A roller brush 1.2 m long has a plastic core, and in the sun the core grows up to 4.5 mm more than the steel housing round it. The far end is fixed. This part carries the free end, and has to let it grow.

Zero is the bearing's inner face; positive points out of the machine.
- Core: bore 25, its end at −1. An M8 cross bolt passes through it at −41.
- Bearing: bore 15, from 0 to 14. Its ring is 22 mm across, so the core can pass over it.
- End plate: 14 to 17, with a 17 mm hole.
- Nothing may stand beyond 56.
- Load: 85 N across the end, at 300 rpm. No torque leaves here.
- The core must come off without a puller.
- Always wet. 240 a year.

The growth has to go somewhere, so the axle slides in its bearing. Its journal is 14.98 mm, a free fit in the 15 mm bore, with nothing to lock it.

The thick part stops at −5, which leaves 5 mm before its shoulder could touch the bearing ring, against 4.5 mm of growth. The journal runs on to 18, so when the core shrinks in the cold the ring still has support.

Inside the core the axle is 24.9 mm across and reaches to −60, 19 mm beyond the cross bolt. That keeps it straight in the bore, and the 0.1 mm of play lets it pull out by hand once the bolt is gone.

The load is slight: 85 N at 12 mm from the shoulder gives 1 N m, or 3 N/mm² in the journal. So I choose the steel for water and easy cutting, and turn it from 303 bar, with one drilled cross hole.

CAD program (CadQuery, mm):

```python
"""Short brush axle."""

import cadquery as cq

CLEAR = {3: 3.2, 4: 4.5, 5: 5.5, 6: 6.6, 8: 8.4}
SLIP = 0.02
CORE_BORE = 25
CROSS_BOLT_Y = 560
HOOD_Y = 618
END_T = 3
BEARING_H = 14
CORE_FLOAT = 5  # the short axle slides so far in its bearing as the core grows in the sun

AXLE_SHOULDER = HOOD_Y - END_T - BEARING_H

axle = (
    cq.Workplane("XY", origin=(0, 0, -60))
    .circle((CORE_BORE - 0.1) / 2)
    .extrude(60 - CORE_FLOAT)
    .edges("%CIRCLE")
    .chamfer(0.5)
)
journal = (
    cq.Workplane("XY", origin=(0, 0, -CORE_FLOAT))
    .circle((15 - SLIP) / 2)
    .extrude(CORE_FLOAT + BEARING_H + END_T + 1)
    .faces(">Z")
    .edges()
    .chamfer(0.5)
)
cross_bolt = (
    cq.Workplane("YZ", origin=(0, 0, CROSS_BOLT_Y - AXLE_SHOULDER))
    .circle(CLEAR[8] / 2)
    .extrude(CORE_BORE, both=True)
)

result = axle.union(journal).cut(cross_bolt)
```
